A hand leaning on a conveyor's hopper wall must not press its slope onto the running belt; a support inside the wall's fold has to prevent that. With the datum at the wall's inner face, level with the belt's top, the underside of the slope begins 43.7 mm up and falls inward at 25°. The wall is 1.5 mm stainless sheet, with a 1.5 mm radius inside its fold. Directly below, the frame rail offers a ledge 14 mm wide at height 0, whose outer 4 mm are rounded off. The belt's edge runs at 24.5 mm, and an adjustable rubber strip can come as near as 49 mm, measured level. Allow for 200 N. Four go into each machine, 600 a year.

Welding it to the wall calls for the same metal, so the gusset is a flat laser-cut piece of 1.5 mm stainless 304, tumbled to take off the burrs. It needs no fold.

Its foot is 14 mm long and stands on the flat 10 mm of the rail's ledge. A load of 200 N at the gusset's inner end, 48 mm from the wall, has a lever on the foot, whose flat is centred 9 mm from the wall: the foot bears 200 × 48 / 9 ≈ 1070 N. On 10 × 1.5 = 15 mm² that is about 71 MPa, a third of the yield strength of 304 (about 210 MPa), so one thickness is enough. The weld to the wall has to hold that end down with the difference, about 870 N.

From the ledge the lower edge climbs at 45° to a height of 8 mm, reached at 22 mm, before the belt's edge begins at 24.5. Over the belt it keeps that height.

The upper edge follows the slope's underside at 25° and reaches 48 mm inward, as far as the rubber strip allows, to support the slope past its middle. The corner in the fold is cut off by 5 mm, so that the piece seats on both faces without riding on the bend radius.

The model, in FreeCAD:

```python
"""Hopper gusset."""

import FreeCAD as App
import Part
from FreeCAD import Vector
from math import cos, radians, tan

SHEET = 1.5  # wall and gusset; the radius inside the wall's fold is one thickness
BELT_Z = 92
WALL_Y = 276
RAIL_FLANGE = 14
THROAT_Y = 190
HOPPER_GUSSET_L = 48
GUSSET_LIFT, GUSSET_RELIEF = 8, 5
LIP_Z, HOPPER_PITCH = 98, 25
RIM_Z = LIP_Z + (WALL_Y - THROAT_Y) * tan(radians(HOPPER_PITCH))


def flange(outline, t=SHEET):
    points = [Vector(x, y, 0) for x, y in outline]
    blank = Part.Face(Part.makePolygon(points + points[:1]))
    return blank.extrude(Vector(0, 0, t))


rim = RIM_Z - BELT_Z
pitch = HOPPER_PITCH
reach = HOPPER_GUSSET_L


def under_slope(x):
    return x, rim - (x + SHEET) * tan(radians(pitch)) - SHEET / cos(radians(pitch))


gusset = flange([(0, 0), (RAIL_FLANGE, 0), (RAIL_FLANGE + GUSSET_LIFT, GUSSET_LIFT), (reach, GUSSET_LIFT),
                 under_slope(reach), under_slope(GUSSET_RELIEF), (0, under_slope(GUSSET_RELIEF)[1] - GUSSET_RELIEF)])

result = gusset
Part.show(result)
```
